The upright in each corner of a reticle pod's clear-sided shell joins the frame below to the roof above and holds the edges of two panes airtight. Seen from the shell's centre, the outer faces are at 98 mm in x and y, the frame's recess is 1.5 mm deep with a corner radius of 3.1 mm, its floor is 139.5 mm below the roof, and the panes, 2 mm thick and centred 95 mm out, end 87.8 mm from the middle; inside, the nearest corner of a cassette stands at (92, 78) mm. In each corner an M3 screw comes through the frame and another through the roof, 91.5 mm out in x and y; they reach 7.5 mm into the upright's foot and 7 mm into its head. When the full pod is carried by its roof, 45 N pass down through four of these, about 11 N each, and static must drain the same way. One shape should serve all four corners, 400 a year, in a room of ISO class 5 with deionised water for cleaning.

Four hundred a year in one shape suits plain milling from dissipative polycarbonate, which also carries static from roof to frame.

The section is 13 mm square and mirrored about its diagonal, so the same post fits every corner when turned by 90°. Its inner faces lie at 85 mm, 7 mm behind the cassette's corner. The outer edge has a 3 mm radius to suit the frame's recess.

Each pane enters a groove 2.3 mm wide and 3 mm deep. That leaves 0.15 mm a side for the adhesive that seals it, and 0.2 mm at the bottom. Outside the groove 1.85 mm of wall remains.

An M3 thread, 11 mm deep, runs up the axis from each end and clamps the post while the epoxy sets. It stays about 2.7 mm clear of the grooves. Even there, some 146 mm² of section carry the 11 N, which is below 0.1 MPa; the grooves and threads set the size.

CAD program (CadQuery, mm):

```python
"""Post. Its outer corner points to +x +y. The origin is on its axis at its foot, 91.5 mm from the shell's centre in x and y."""

import cadquery as cq

FRAME_H = 22
SHELL_W, SHELL_H = 196, 173
SHELL_INSIDE = 188
SILL = 1.5  # posts and panes stand in a recess
TOP_T = 13
TOP_Z = SHELL_H - TOP_T
POST, POST_R = 13, 3
POST_AT = (SHELL_W - POST) / 2
POST_Z = FRAME_H - SILL
PANE_T = 2
PANE_PLAY = 0.15
PANE_AT = SHELL_INSIDE / 2 + PANE_T / 2
GROOVE_W, GROOVE_DEEP = PANE_T + 2 * PANE_PLAY, 3
PLASTIC_M3 = 11  # depth of the M3 holes in the post's ends

height, groove = TOP_Z - POST_Z, PANE_AT - POST_AT
post = (
    cq.Workplane("XY")
    .rect(POST, POST)
    .extrude(height)
    .edges("|Z and >XY")
    .fillet(POST_R)
    .moveTo(-POST / 2, groove)
    .rect(2 * GROOVE_DEEP, GROOVE_W)
    .moveTo(groove, -POST / 2)
    .rect(GROOVE_W, 2 * GROOVE_DEEP)
    .cutBlind(height)
)
for end in ("<Z", ">Z"):
    post = post.faces(end).workplane(origin=(0, 0, 0)).hole(3, PLASTIC_M3)

result = post
```
